A toy quadcopter's 8 g camera hangs under its battery door and comes off by hand. This is the upper half of its housing. Datum: the door's underside, above the middle of the housing; x forward, y left, z up; mm.
- Door: 1.1 thick, with windows 3.4 long at y ±6.2. Front edges x 3.5 (5.0 wide) and −12.5 (3.4 wide). The camera enters, then moves 2.2 forward.
- Door's catch: a tooth, front face x −16.95, y −15.2 to −12.4, down to z −1.1; it must stop the camera sliding back.
- Battery: underside z 2.6.
- Lower half: rim 40×25, corner radius 5, at z −8.5.
- Lens module: 8.5 square, back x 14.3, barrel 7 across, axis z −8.5. Its flat tail leaves the lower edge and runs back at z −13.6.
- Board: top z −14.6; 1.7 screws from below at −15.6, 0 and 9.4, 8.
- Hard landings pull with 8 N.
- 100,000 a year.

Four hooks carry the camera, one per window, 4.6 mm wide in front and 3 mm behind. Each lip is 0.9 mm thick and reaches 1.9 mm over the door. A quarter of 8 N at the end of a narrow lip bends it with about 10 MPa, which ABS takes easily. The tops stay 0.4 mm under the battery.

An opening in the roof below each lip lets the mould's core form its underside, so the hooks need no slides. A lug at the right rear stands 0.15 mm ahead of the door's tooth.

Walls are 1 mm. Two bosses run down past the rim to the board and press it onto the lower half as the screws tighten. Pads and two ribs locate the lens module from above and behind. Half of a short snout surrounds the barrel.

The model, in CadQuery:

```python
"""Camera top, x forward and z up. The door's underside above the middle of the housing is at (1, 0, -20.5) here.
CATCH_X alone counts from the door's own origin, 2.5 ahead of this one."""

import math
import cadquery as cq

WALL = 1.0
RIB = 0.9
DRAFT = 0.6
PLAY = 0.15
PILOT = 1.35
BOSS = 3.6
BAY_W = 31
MOUTH = -20.5
DOOR_T = 1.1
DOOR_GAP = 0.25
CAMERA_L, CAMERA_W, CAMERA_R, CAMERA_X = 40, 25, 5, 1
CAMERA_SET = -2.5  # its origin on the door
CAMERA_TOP = MOUTH - 0.1
CAMERA_SEAM = -29
CAMERA_WALL = 1.0
CAMERA_FRONT = CAMERA_X + CAMERA_L / 2
SNOUT_D, SNOUT_L, BARREL_D, SENSOR = 9.2, 2, 7, (4.5, 8.5, 8.5)
SENSOR_X = CAMERA_FRONT - CAMERA_WALL - 0.2 - SENSOR[0]
CAMERA_SCREWS = ((-14.6, 0), (10.4, 8))
CAMERA_BOARD_Z = -35.9
CAMERA_BOARD_T = 0.8
CAMERA_BOARD_TOP = CAMERA_BOARD_Z + CAMERA_BOARD_T
HOOKS, HOOK_Y = ((4.5, 4.6), (-11.5, 3)), 6.2  # forward, width: the wide pair enters the front windows only
HOOK_LIP = 2
HOOK_Z = MOUTH + DOOR_T + 0.2
CATCH_X = -18.45
CATCH_W = 4.75
CATCH_Y = (CATCH_W + DOOR_GAP - BAY_W) / 2


def flare(root, tip, draft=DRAFT):
    return 2 * abs(tip - root) * math.tan(math.radians(draft))


def pad(length, width, root, tip):
    """A rib or pad along z: length by width at its tip, wider toward its root."""
    more = flare(root, tip)
    body = cq.Workplane("XY").rect(length + more, width + more).extrude(abs(tip - root), taper=DRAFT)
    if tip < root:
        body = body.mirror("XY")
    return body.translate((0, 0, root))


def hook_pair(x, length, width, bottom, top):
    return (
        cq.Workplane("XY", origin=(x, 0, bottom))
        .rarray(1, 2 * HOOK_Y, 1, 2)
        .rect(length, width)
        .extrude(top - bottom)
    )


def camera_half(edge, wall=0.0):
    """The camera's body from its seam to its top, wall inside its outer face."""
    outline = (
        cq.Sketch()
        .rect(CAMERA_L - 2 * wall, CAMERA_W - 2 * wall)
        .vertices()
        .fillet(CAMERA_R - wall)
    )
    return (
        cq.Workplane("XY", origin=(CAMERA_X, 0, CAMERA_SEAM))
        .placeSketch(outline)
        .extrude(CAMERA_TOP - wall - CAMERA_SEAM, taper=2)
        .faces(">Z")
        .edges()
        .fillet(edge - wall)
    )


roof = CAMERA_TOP - CAMERA_WALL

# the shell, with its half of the snout
snout_root = (SNOUT_D + flare(-WALL, SNOUT_L, 6)) / 2
snout = (
    cq.Workplane("XY", origin=(CAMERA_FRONT, 0, CAMERA_SEAM))
    .polyline([(-WALL, 0), (-WALL, snout_root), (SNOUT_L, SNOUT_D / 2), (SNOUT_L, 0)])
    .close()
    .revolve(180, (0, 0), (1, 0))
)
barrel = (
    cq.Workplane("YZ", origin=(CAMERA_FRONT, 0, CAMERA_SEAM))
    .circle(BARREL_D / 2 + 0.1)
    .extrude(1.5 * SNOUT_L, both=True)
)
top = camera_half(1.6).union(snout).cut(camera_half(1.6, CAMERA_WALL)).cut(barrel)

# pads that cradle the sensor
cradle = pad(2, 1.4, roof + 0.3, CAMERA_SEAM + SENSOR[2] / 2 + 0.1)
# ribs behind the sensor; they end well above its tail
back = pad(RIB, 2, roof + 0.3, CAMERA_SEAM - 2).faces("<Z").edges(">X").chamfer(0.4)
for side in (-1, 1):
    top = top.union(cradle.translate((SENSOR_X + 2, side * (SENSOR[1] - 0.4) / 2, 0)))
    top = top.union(back.translate((SENSOR_X - 0.15 - RIB / 2, side * (SENSOR[1] - 2) / 2, 0)))

# for the door's catch
lug = (
    pad(WALL, CATCH_W + 0.8, CAMERA_SEAM, CAMERA_TOP)
    .translate((CATCH_X + PLAY + WALL / 2 - CAMERA_SET, CATCH_Y + 0.5, 0))
    .cut(camera_half(1.6, CAMERA_WALL / 2))
)
top = top.union(lug)

# screw bosses
boss_root = (BOSS + flare(roof, CAMERA_BOARD_TOP)) / 2
for x, y in CAMERA_SCREWS:
    top = top.union(
        cq.Workplane(
            obj=cq.Solid.makeCone(
                BOSS / 2,
                boss_root,
                roof - CAMERA_BOARD_TOP,
                cq.Vector(x, y, CAMERA_BOARD_TOP),
                cq.Vector(0, 0, 1),
            )
        )
    )
top = top.cut(
    cq.Workplane("XY", origin=(0, 0, CAMERA_BOARD_TOP))
    .pushPoints(CAMERA_SCREWS)
    .circle(PILOT / 2)
    .extrude(7)
)

for x, width in HOOKS:  # hooks for the door, each over its window
    top = (
        top.union(hook_pair(x - 0.1 - WALL / 2, WALL, width, CAMERA_TOP, HOOK_Z))
        .union(hook_pair(x - 0.1 + (HOOK_LIP - WALL) / 2, HOOK_LIP + WALL, width, HOOK_Z, HOOK_Z + RIB))
        .cut(hook_pair(x + HOOK_LIP / 2, HOOK_LIP + 0.2, width + 0.4, roof, CAMERA_TOP))
    )

result = top
```
